We need the hard core of a small vacuum cup that lifts oily sheet. It joins the cup's soft body to the robot's holder and passes the air. Measure everything down the centre line from the holder's seat.

- **Holder, at 0:** male G1/8 stud up to 8 mm long, sealing washer up to 16 mm across.
- **Body:** polyurethane, injected round this part. It starts 4 mm down with a rounded edge, is 22.8 mm across from 4.9 mm down, and has its underside at 18 mm. Leave at least 2 mm of it around the part and 1 mm below. An 8 mm hole on the centre line opens through its floor.
- **Access:** hand tools reach the part only through that hole. Tightening torque is 5 N m and must not twist the body.
- **Loads:** 41 N pull or 27 N sideways at the sheet, 18.8 mm down; 200 N proof pull against the body. No leak between the two at 0.9 bar of vacuum.

Press oil, 10 to 50 °C. Mass limit 9 g; 30,000 a year.

Tool access sets the layout: a G1/8 port from above meets a socket for a 6 mm hexagon key from below, and the socket doubles as the air passage.

An 8 mm stud needs 8.5 mm of full thread. Tap lead, chip room and drill point follow, then a socket 3.9 mm long at its corners. The total is 16.5 mm, which leaves 1.5 mm of body underneath. At 5 N m the half-flats bear about 150 MPa on average, against a yield of about 240 MPa.

The 19 mm collar gives the washer a flat seat out to 18.2 mm. Below it, three ribs of 18 mm stand on a 15 mm stem. They carry the proof load at 200 / 233 mm² = 0.86 MPa, and their rounded edges keep the polyurethane from tearing. Primer on the buried faces seals the joint.

Everything but the hexagon is round, so I turn it from 20 mm bar and broach the socket. In aluminium 6061-T6 it weighs 7.3 g; brass would weigh about 23 g.

The model, in build123d:

```python
"""Insert. The origin is on the centre line, 21 mm below the holder's seat, in the plane of the cup's free lip.
Z points up, towards the holder."""

import math
from build123d import *

HEIGHT = 21
COLLAR_D = 19
COLLAR_H = 4
COLLAR_CHAMFER = 0.4
RIB_COUNT = 3
RIB_PITCH = 3.8
RIB_W = 1.6
RIB_D = 18
ROOT_D = 15  # grooves and nose
RIB_EDGE_R = 0.3  # keeps the elastomer from tearing
ROOT_R = 0.6
INSERT_L = 16.5
PORT_D = 9.728
PORT_DRILL_D = 8.8
PORT_MOUTH_D = 10
THREAD_DEPTH = 8.5  # full thread: a stud of 8 to ISO 1179 seats on the collar before it binds
THREAD_RUNOUT = 2.3  # part-cut turns under it: the tap's lead of 2.5 pitches
CHIP_ROOM = 1.4  # 1.5 pitches under the tap's tip
DRILL_POINT = 140
SOCKET_AF = 6.1
SOCKET_PILOT_D = 6.15
SOCKET_MOUTH_D = 7.2
SHOULDER_Z = HEIGHT - COLLAR_H
NOSE_Z = HEIGHT - INSERT_L
RIB_ZS = [SHOULDER_Z - RIB_PITCH * (k + 1) for k in range(RIB_COUNT)]  # each rib's lower flank
TAP_DEPTH = THREAD_DEPTH + THREAD_RUNOUT
PORT_DRILL_DEPTH = TAP_DEPTH + CHIP_ROOM


def corners(sketch, *places):
    """The sketch's vertices at these (radius, height) places."""
    return [v for v in sketch.vertices() if any(math.dist((v.X, v.Y), place) < 1e-6 for place in places)]


def drill_point(d):
    """The length of a drill's point."""
    return d / 2 / math.tan(math.radians(DRILL_POINT / 2))


def anchor_section():
    """Half section of the insert's outside: the collar, and under it a stem with ring ribs."""
    root, rib = ROOT_D / 2, RIB_D / 2
    flanks = [z + w for z in RIB_ZS for w in (0, RIB_W)]
    with BuildSketch() as section:
        with Locations((0, NOSE_Z)):
            Rectangle(root, INSERT_L, align=Align.MIN)
        with Locations((0, SHOULDER_Z)):
            Rectangle(COLLAR_D / 2, COLLAR_H, align=Align.MIN)
        with Locations(*[(0, z) for z in RIB_ZS]):
            Rectangle(rib, RIB_W, align=Align.MIN)
        fillet(corners(section, *[(root, z) for z in (*flanks, SHOULDER_Z)]), ROOT_R)
        fillet(corners(section, *[(rib, z) for z in flanks], (root, NOSE_Z)), RIB_EDGE_R)
        chamfer(corners(section, (COLLAR_D / 2, HEIGHT)), COLLAR_CHAMFER)
    return section.sketch


with BuildPart() as insert:
    revolve(Plane.XZ * anchor_section(), Axis.Z)

    # Port: tap drill with its point, thread with its run-out, and countersink
    with BuildSketch(Plane.XZ):
        drilled_z = HEIGHT - PORT_DRILL_DEPTH
        Polygon((0, drilled_z - drill_point(PORT_DRILL_D)), (PORT_DRILL_D / 2, drilled_z), (PORT_DRILL_D / 2, HEIGHT), (0, HEIGHT), align=None)
    revolve(axis=Axis.Z, mode=Mode.SUBTRACT)
    with Locations(Plane.XY.offset(HEIGHT)):
        CounterSinkHole(PORT_D / 2, PORT_MOUTH_D / 2, TAP_DEPTH, counter_sink_angle=90)

    # Key socket: countersunk pilot hole and hexagon
    with Locations(Plane((0, 0, NOSE_Z), z_dir=(0, 0, -1))):
        CounterSinkHole(SOCKET_PILOT_D / 2, SOCKET_MOUTH_D / 2, INSERT_L, counter_sink_angle=90)
    with BuildSketch(Plane.XY.offset(NOSE_Z)):
        RegularPolygon(SOCKET_AF / 2, 6, major_radius=False)
    extrude(amount=INSERT_L, mode=Mode.SUBTRACT)

result = insert.part
```
